On top of a mower's caster stem sits a small part with three jobs. It passes the wheel's upward load to the chassis while the stem swivels. It stops the stem falling out when the mower is lifted, after a drop of 6 mm. And it holds a magnet, Ø8 × 4 mm, that tells a switch above whether the wheel hangs.

Taking the stem's top end as z 0:

- The stem is Ø8 stainless rod with a 2.5 mm cross hole at z −3.5, for a spring pin 12 mm long.
- The chassis tower round it is a blind plastic hole, Ø14.5 at its roof and slightly wider below. The roof is at z +6.
- The stem's bearing sleeve ends at z −14.

Load: 60 N upward, with slow turning. Damp, no grease. We need 60,000 a year, two for each mower.

It turns under load against plastic without grease, so I choose acetal, injection moulded. It also lets the magnet's field through.

The part is a cup turned upside down over the stem. It runs from z −8 to +6, so it touches the tower's roof when loaded and has exactly 6 mm to fall before it meets the sleeve. Outside it is Ø13.2 at the top, which leaves 0.65 mm all round in the tower.

The bore ends at z +4.2. The magnet lies on the stem's end with 0.2 mm to spare under a 1.8 mm roof, shut in without needing glue.

The cross pin carries the load into the walls. It bears on about 1.8 mm each side: 60 / (2 × 1.8 × 2.5) = 6.7 MPa, which acetal takes. One side pin in the mould makes the hole through both walls.

The model, in CadQuery:

```python
"""Stem cap. The magnet lies shut in between its roof and the end of the stem.

Here z counts from the ground, so the stem's top end, the brief's z 0, is at 126.
"""

import math
import cadquery as cq

DRAFT = 1
RIB_DRAFT = 0.6
MAGNET_H = 4
ROD_D = 8
STEM_TOP_Z, SLEEVE_TOP_Z, CASTER_DROP, STEM_PIN_Z, STEM_PIN = 126, 112, 6, 122.5, 2.5
TOWER_Z = 132


def peg(x, y, z0, z1, d, draft=RIB_DRAFT):
    """A round post or hole from z0 to z1, of diameter d at z1 and wider at z0 by the draft."""
    foot = d / 2 + abs(z1 - z0) * math.tan(math.radians(draft))
    return (
        cq.Workplane("XZ", origin=(x, y, 0))
        .polyline([(0, z0), (foot, z0), (d / 2, z1), (0, z1)])
        .close()
        .revolve(360, (0, 0), (0, 1))
    )


def stem_pin_core():
    return cq.Workplane("YZ", origin=(-40, 0, STEM_PIN_Z)).circle(STEM_PIN / 2).extrude(50)


cap = (
    peg(0, 0, SLEEVE_TOP_Z + CASTER_DROP, TOWER_Z, 13.2, DRAFT)
    .cut(peg(0, 0, SLEEVE_TOP_Z + CASTER_DROP, STEM_TOP_Z + MAGNET_H + 0.2, ROD_D + 0.15, RIB_DRAFT))
    .cut(stem_pin_core())
)

result = cap
```
